Inside a steam steriliser, a loose tray keeps a round basket, 250 mm across and loaded to 6.1 kg, above the boiling water, lets the steam through and shows the user how far to fill. The pot is 260 mm in inside diameter; its floor is flat to about 96 mm from the centre and then rises, and the right filling stands 27 mm deep on that floor. It works in steam at up to 140 °C, is lifted out by hand for wiping, and is needed 2,000 times a year.

The tray is one piece of 1.5 mm 304 sheet, laser cut and folded, with no welds to trap dirt. At 250 mm across it carries the whole basket and leaves 5 mm to the pot's wall.

Its four legs are cut from the plate itself and folded down. They are 24 mm wide and stand 94 mm from the centre, still on the flat of the floor. They put the tray's top 40 mm up, so its underside is 11.5 mm above the water. Each leg carries about 15 N.

The windows left by the legs and 37 holes of 10 mm let the steam rise. A fifth, narrower tab is only 13 mm long, so it ends 27 mm above the floor: the user fills until the water touches it. Inside bend radii are 1.5 mm, one thickness.

CAD program (CadQuery, mm):

```python
"""Tray. Perforated, on four lanced legs; a short tab ends at the water level for 1.3 L. Z = 0 is the tray's top; the pot's floor lies at Z = -40."""

import cadquery as cq

TRAY_D, TRAY_H, TRAY_T, LEG_R, LEG_W, LEGS, LEVEL_H, TRAY_HOLE = 250, 40, 1.5, 94, 24, 4, 27, 10
TRAY_RINGS = [(22, 6, 0), (44, 12, 15), (66, 4, 45), (112, 8, 22.5), (82, 8, 22.5)]  # radius, count, first angle
TRAY_TABS = [*((360 / LEGS * i, LEG_W, TRAY_H) for i in range(LEGS)), (45, LEG_W / 2, TRAY_H - LEVEL_H)]  # angle, width, length


def tray_plate():
    plate = cq.Workplane("XY").circle(TRAY_D / 2).extrude(-TRAY_T)
    for r, count, start in TRAY_RINGS:
        plate = plate.polarArray(r, start, 360, count).circle(TRAY_HOLE / 2).cutBlind(-TRAY_T)
    for angle, width, _ in TRAY_TABS:
        window = (
            cq.Workplane("XY")
            .box(TRAY_H + 3 * TRAY_T, width + 4 * TRAY_T, TRAY_T, centered=(False, True, False))
            .translate((LEG_R - TRAY_H, 0, -TRAY_T))
            .rotate((0, 0, 0), (0, 0, 1), angle)
        )
        plate = plate.cut(window)
    return plate


t, root = TRAY_T, LEG_R + 3 * TRAY_T
result = tray_plate()
for angle, width, length in TRAY_TABS:
    tab = (
        cq.Workplane("XZ")
        .moveTo(root, 0)
        .lineTo(LEG_R + 2 * t, 0)
        .tangentArcPoint((LEG_R, -2 * t), relative=False)
        .lineTo(LEG_R, -length)
        .lineTo(LEG_R + t, -length)
        .lineTo(LEG_R + t, -2 * t)
        .tangentArcPoint((LEG_R + 2 * t, -t), relative=False)
        .lineTo(root, -t)
        .close()
        .extrude(width / 2, both=True)
        .rotate((0, 0, 0), (0, 0, 1), angle)
    )
    result = result.union(tab)
```
